- Closes the underside of a quadcopter's rotor arm, and keeps the lamp parts in place.
- Measured from the arm's hinge axis, its centreline and its underside.
- Opening to close: a channel 9.6 mm wide, running into a round of 22.4 mm under the motor, 110.3 mm out.
- The hinge and its catch need the first 9 mm free.
- Two bosses for 1.7 mm screws, 17 and 88.3 mm out, 1.9 mm off centre toward the lens; their faces are 2.7 mm up.
- Lens: its flange stands on this part, inside the wall, with its back 3.5 mm from the centreline. It must not fall inward.
- Lamp board, 44 × 5.6 mm, is glued on top of this part beside the lens, centred 51 mm out and 0.5 mm off centre, away from the lens.
- Four motor screw heads, 4 mm wide on a 12 mm circle, come down to 1.2 mm above the underside.
- Scrapes on landing; 100,000 needed a year.

The cover is a 1.2 mm plate that drops into the arm with 0.15 mm of gap all round, flush with the underside. It is injection moulded in PC-ABS to stand scraping. It starts 9.4 mm out, which leaves the hinge and its catch free.

At each screw a 5.3 mm boss rises to 2.7 mm and meets the arm's boss face to face. The screw head is sunk 1.5 mm, which leaves 1.2 mm under it.

A rib 40 mm long and 0.6 mm high runs 0.05 mm behind the lens flange. It holds the lens against the wall without glue or a clip.

The motor's screw heads would touch a flat plate. Under the motor the cover therefore becomes a hollow dome, 8.2 mm in radius inside, where the heads reach 8.0 mm. The dome stands 6 mm below the arm.

The model, in FreeCAD:

```python
"""Rear left arm cover."""

import FreeCAD as App
import Part
from FreeCAD import Vector

WALL = 1.2
ST17 = dict(clear=2.0, sink=3.5)
ARM_W = 12
POD_R = 12.4
REAR = dict(length=110.3)
COVER_START = 9.4
LENS_AT = 51
COVER_BOSS_Y, COVER_SEAT, COVER_SINK = -1.9, 2.7, 1.5


def prism(x0, x1, y0, y1, z0, z1):
    """A box between two corners."""
    return Part.makeBox(x1 - x0, y1 - y0, z1 - z0, Vector(x0, y0, z0))


def rounds(spots, d, z0, z1):
    """Bosses, pins or holes of diameter d from z0 to z1."""
    return [Part.makeCylinder(d / 2, z1 - z0, Vector(x, y, z0)) for x, y in spots]


def turned(profile, at=(0, 0)):
    """A profile of (radius, height) revolved about the vertical through a point."""
    points = [Vector(at[0] + r, at[1], z) for r, z in profile]
    face = Part.Face(Part.makePolygon(points + points[:1]))
    return face.revolve(Vector(at[0], at[1], 0), Vector(0, 0, 1), 360)


def cover_screws(arm):
    length = arm["length"]
    return [(17, COVER_BOSS_Y), (length - 22, COVER_BOSS_Y)]


def make_arm_cover(arm):
    length, half, pod_at = arm["length"], ARM_W / 2 - WALL - 0.15, [(arm["length"], 0)]
    cover = prism(COVER_START, length - 5, -half, half, 0, WALL)
    cover = cover.fuse(rounds(pod_at, 2 * (POD_R - WALL - 0.15), 0, WALL)).removeSplitter()
    cover = cover.fuse(prism(LENS_AT - 20, LENS_AT + 20, -half + 1.2, -half + 2.1, WALL, WALL + 0.6))  # holds the lens against the wall
    cover = cover.fuse(turned([(0, 0.1), (9.3, 0.1), (8.9, -3.6), (7.4, -5.6), (3, -6), (0, -6)], pod_at[0]))
    cover = cover.cut(turned([(0, WALL + 0.1), (8.2, WALL + 0.1), (7.7, -3.1), (6.7, -4.4), (3, -4.8), (0, -4.8)], pod_at[0]))
    cover = cover.fuse(rounds(cover_screws(arm), 5.3, WALL, COVER_SEAT))
    cover = cover.cut(rounds(cover_screws(arm), ST17["sink"], -0.1, COVER_SINK))
    cover = cover.cut(rounds(cover_screws(arm), ST17["clear"], 0, COVER_SEAT))
    return cover.removeSplitter()


part = make_arm_cover(REAR)

result = part.mirror(Vector(0, 0, 0), Vector(0, 1, 0))
Part.show(result)
```
